Design the hollow shaft that takes a motor's torque into a planetary reducer, for the waist and hip-turning joints of a walking robot.

Zero is the front face of the rotor hub, forward positive. Three 24-tooth wheels, module 1, 20° pressure angle, run round the shaft at 27 mm radius, from +1 to +8 mm. The hub has a 26.00 mm bore from 0 to −11 and a 3 × 3 × 8 mm key centred at −5.5. Two ball bearings, 25 × 37 × 7 mm, sit at −11 to −18 and −34 to −41. Behind them a magnet ring with a 24.99 mm bore is pressed on as far as −46. A tube 17.8 mm across passes through the shaft without touching, centred by a 17 × 23 × 4 mm bearing in the shaft's rear end.

The motor gives 12 N m at peak, at up to 2,750 rpm. Six a year.

Wheels of 24 teeth at 27 mm call for a 30-tooth sun. Its share at each wheel is small, 12 N m / 15 mm / 3 = 270 N, but every tooth is loaded about twice a turn, at up to 2,750 rpm. The shaft is therefore of case-hardening steel.

The order of diameters makes it possible in one piece. The teeth's root circle is 27.5 mm, the hub's seat 26.05 mm and the bearings' seat 25.01 mm. The hob runs out over the hub's seat, and everything else slides on from behind. The seats are ground after hardening.

A 19 mm bore leaves the tube 0.6 mm all round. The keyway is 1.8 mm deep, with 1.7 mm of wall left under it. At the rear the bore opens to 23.02 mm for 4.5 mm, so that the tube's bearing slides in. The wall there is only 1 mm, but behind the hub no driving torque passes.

The part in build123d (millimetres):

```python
"""Ribbed sun shaft. z points forward; the rotor hub's front face, the brief's zero, lies at z = -24."""

import math
from dataclasses import dataclass, replace
from build123d import *

LEAD_IN = 0.4  # chamfer on seats, spigots and shaft ends
GRIP = 0.05  # a press fit's interference, on the shaft
SEAT = 0.01  # a bearing's interference, on the shaft
OVER = 0.02  # the bore in which the tube's bearing slides is so much over size
SUN_TEETH, WHEEL_TEETH, PLANETS = 30, 24, 3  # a 3K compound planetary train
FIXED_TEETH = SUN_TEETH + 2 * WHEEL_TEETH
PRESSURE_ANGLE, BACKLASH = 20, 0.06
FLOAT = 0.5  # end play between parts that turn past each other
ROLLER_SECTION = 8
ROLLER_SHOULDER = 2.5
WEB_T = 3
SHIELD_T = 3
FLANGE_SPIGOT = 2
CARRIER_T = 4
CARRIER_RIM = 7
POST_SPREAD = 10
KEY_W = 3
KEY_L = 8
KEY_SEAT = 1.8
SHAFT_D = 25
SHAFT_BORE = 19
HUB_SEAT_D = 26
HUB_SEAT_L = 11
TUBE_BEARING = (17, 23, 4)  # 6703, in the sun shaft's end: it centres the cable tube beside the output encoder's target
WINDING_H = 4
ENCODER_H = 5
OUTPUT_ENCODER_H = 4
BOARD_T = 1.6
BOARD_GAP = 2
SOCKET = (15.5, 18, 8.3)


@dataclass(frozen=True)
class Gearing:
    """One size of reducer, with its output bearing and flange."""

    name: str
    module: float
    pinion_teeth: int
    pinion_w: float
    wheel_w: float
    shank_d: float
    roller_bore: float
    ring_d: float
    nose_d: float
    face: float
    link_screw: int
    link_circle: tuple
    flange_screw: int
    flange_circle: tuple
    nose_circle: tuple
    dowel_circle: tuple
    flange_dowels: tuple
    link_dowels: tuple
    retainer_t: float = 3
    hollow: tuple = ()  # a pocket in the flange's back: its diameter, and the height of its floor

    output_teeth = property(lambda g: SUN_TEETH + WHEEL_TEETH + g.pinion_teeth)
    carrier_ratio = property(lambda g: 1 / (1 - FIXED_TEETH * g.pinion_teeth / (WHEEL_TEETH * g.output_teeth)))
    planet_ratio = property(lambda g: -g.carrier_ratio * FIXED_TEETH / WHEEL_TEETH)
    ratio = property(lambda g: g.carrier_ratio * (1 + FIXED_TEETH / SUN_TEETH))  # 19.2 to 1 with pinions of 18 teeth, 40 to 1 with 21
    sun_d = property(lambda g: g.module * (SUN_TEETH + 2))
    orbit = property(lambda g: g.module * (SUN_TEETH + WHEEL_TEETH) / 2)
    carrier_r = property(lambda g: g.orbit + CARRIER_RIM)
    roller_od = property(lambda g: g.roller_bore + 2 * ROLLER_SECTION)
    retainer_bore = property(lambda g: g.roller_od - 2 * ROLLER_SHOULDER)
    web_bore = property(lambda g: g.ring_d - 20)
    carrier_front = property(lambda g: -FLANGE_SPIGOT - FLOAT)
    planet_front = property(lambda g: g.carrier_front - CARRIER_T - FLOAT)
    planet_step = property(lambda g: g.planet_front - g.pinion_w)
    planet_back = property(lambda g: g.planet_step - g.wheel_w)
    web_front = property(lambda g: g.planet_back - FLOAT)
    web_back = property(lambda g: g.web_front - WEB_T)
    sun_back = property(lambda g: g.web_front - FLOAT)
    hub_back = property(lambda g: g.sun_back - HUB_SEAT_L)
    pin_circle = property(lambda g: (2 * g.orbit, PLANETS, 0))
    post_screws = property(lambda g: (2 * g.orbit, PLANETS, 180 / PLANETS + POST_SPREAD))
    post_dowels = property(lambda g: (2 * g.orbit, PLANETS, 180 / PLANETS - POST_SPREAD))


@dataclass(frozen=True)
class Drive:
    """A frameless motor behind one of the reducers. Torques are at the output, in N m; speed in degrees a second."""

    name: str
    gear: Gearing
    stator_d: float
    stack: float
    gap_d: float
    rotor_bore: float
    slots: int
    outer_d: float
    back_screw: int
    back_circle: tuple
    rated: float
    peak: float
    speed: float
    can_end: float = 0  # where the end shield's rim ends, if it goes on as a can round the board
    wall: float = 4  # round the stator, between the ribs
    guide_x: float = 0  # how far outside their pads the motor's leads pass the end shield

    stack_front = property(lambda d: d.gear.web_back - 1 - WINDING_H)
    stack_back = property(lambda d: d.stack_front - d.stack)
    back = property(lambda d: d.stack_back - WINDING_H - 1.5)
    shield_back = property(lambda d: d.back - SHIELD_T)
    board = property(lambda d: d.shield_back - BOARD_GAP)
    shaft_end = property(lambda d: d.shield_back - ENCODER_H)
    tube_end = property(lambda d: d.shaft_end - 1 - OUTPUT_ENCODER_H)
    board_top = property(lambda d: d.board - BOARD_T)
    socket = property(lambda d: d.board_top - SOCKET[2] / 2)


SMALL = Gearing("Small", module=1, pinion_teeth=18, pinion_w=9, wheel_w=7, shank_d=15, roller_bore=90, ring_d=97, nose_d=124, face=6, link_screw=5, link_circle=(60, 6, 30),
                flange_screw=4, flange_circle=(82, 6, 0), nose_circle=(115, 8, 22.5), dowel_circle=(89, 2, 90), flange_dowels=(82, 2, 30), link_dowels=(50, 2, 0))
STOUT = replace(SMALL, nose_d=130, face=12, nose_circle=(116, 16, 0), retainer_t=5, hollow=(70, 4))  # its one bearing carries the whole moment of a leg or the torso
RIBBED_BACK = -80
RIBBED = Drive("Ribbed", STOUT, stator_d=110, stack=25, gap_d=84, rotor_bore=72, slots=24, outer_d=130, back_screw=4, back_circle=(119, 8, 22.5),
               rated=65, peak=176, speed=860, can_end=RIBBED_BACK)  # waist, hip yaw


def polar(radius, angle):
    return radius * math.cos(math.radians(angle)), radius * math.sin(math.radians(angle))


def top(z):
    """The face at height z that looks up. Points on top and bottom are (x, y)."""
    return lambda x, y: Plane((x, y, z), (1, 0, 0), (0, 0, 1)).location


def bottom(z):
    return lambda x, y: Plane((x, y, z), (1, 0, 0), (0, 0, -1)).location


def drill(face, points, diameter, depth):
    with Locations(*[face(*p) for p in points]):
        Cylinder(diameter / 2, depth, align=(Align.CENTER, Align.CENTER, Align.MAX), mode=Mode.SUBTRACT)


def mouth(face, points, diameter, width=LEAD_IN):
    """A 45 degree chamfer on holes."""
    with Locations(*[face(*p) for p in points]):
        Cone(diameter / 2 - 0.1, diameter / 2 + width, width + 0.1, align=(Align.CENTER, Align.CENTER, Align.MAX), mode=Mode.SUBTRACT)


def turned(outside, inside=(), lead=LEAD_IN, mode=Mode.ADD, at=Location()):
    """A stepped round body about z. Steps are (diameter, from, to), listed from the top down; outer corners are chamfered."""
    bore = inside or [(0, outside[0][1], outside[-1][2])]
    path = [(d / 2, z) for d, a, b in outside for z in (a, b)] + [(d / 2, z) for d, a, b in bore[::-1] for z in (b, a)]
    outline = []
    for before, corner, after in zip(path[-1:] + path, path, path[1:] + path):
        come, go = Vector(corner) - Vector(before), Vector(after) - Vector(corner)
        if lead and corner[0] and come.cross(go).Z < 0 and min(come.length, go.length) > 2.4 * lead:
            outline += [Vector(corner) - come.normalized() * lead, Vector(corner) + go.normalized() * lead]
        else:
            outline.append(Vector(corner))
    with BuildSketch(Plane.XZ) as section:
        Polygon(*outline[::-1], align=None)
    revolve(at * section.sketch, Axis.Z.located(at), mode=mode)


def slab(outline, plane, start, end, mode=Mode.ADD):
    """A flat outline, extruded between two heights over a plane."""
    extrude(plane.offset(start) * outline, end - start, dir=plane.z_dir, mode=mode)


def slots(rows):
    """Each row is a slot's centre, length and width."""
    with BuildSketch() as outline:
        for u, v, length, width in rows:
            with Locations((u, v)):
                SlotOverall(length, width)
    return outline.sketch


def gear_outline(module, teeth, addendum=1.0, dedendum=1.25, thinner=BACKLASH, first=0.0):
    """Involute teeth, one of them at the angle first. With the depths swapped it is the opening of a ring gear."""
    pitch_r = module * teeth / 2
    base_r, tip_r, root_r = pitch_r * math.cos(math.radians(PRESSURE_ANGLE)), pitch_r + addendum * module, pitch_r - dedendum * module
    foot_r = max(base_r, root_r)
    involute = lambda r: math.sqrt((r / base_r) ** 2 - 1) - math.acos(base_r / r)
    half = lambda r: math.degrees((math.pi * module / 2 - thinner) / (2 * pitch_r) + involute(pitch_r) - involute(max(r, base_r)))
    edges = []
    for k in range(teeth):
        middle = first + k * 360 / teeth
        at = lambda r, side: polar(r, middle + side * half(r))
        for side in (-1, 1):
            edges.append(Edge.make_three_point_arc(at(foot_r, side), at((foot_r + tip_r) / 2, side), at(tip_r, side)))
            if foot_r > root_r:
                edges.append(Edge.make_line(at(root_r, side), at(foot_r, side)))
        edges.append(Edge.make_line(at(tip_r, -1), at(tip_r, 1)))
        edges.append(Edge.make_line(at(root_r, 1), polar(root_r, middle + 360 / teeth - half(root_r))))
    return Face(Wire(edges))


def key_seat(g):
    """The floor of the keyway in the sun shaft."""
    return Plane((HUB_SEAT_D / 2 - KEY_SEAT, 0, g.sun_back - HUB_SEAT_L / 2), (0, 0, 1), (1, 0, 0))


d = RIBBED

g = d.gear
with BuildPart() as shaft:
    turned([(HUB_SEAT_D + GRIP, g.planet_back, g.hub_back), (SHAFT_D + SEAT, g.hub_back, d.shaft_end)])
    slab(gear_outline(g.module, SUN_TEETH, first=180 / SUN_TEETH), Plane.XY, g.sun_back, g.planet_step - FLOAT)
    drill(top(0), [(0, 0)], SHAFT_BORE, -d.shaft_end)
    drill(bottom(d.shaft_end), [(0, 0)], TUBE_BEARING[1] + OVER, TUBE_BEARING[2] + FLOAT)  # the outer ring slides in it, even with the encoder ring pressed on
    mouth(bottom(d.shaft_end), [(0, 0)], TUBE_BEARING[1] + OVER, 0.3)
    slab(slots([(0, 0, KEY_L, KEY_W)]), key_seat(g), 0, KEY_W, Mode.SUBTRACT)

result = shaft.part
```
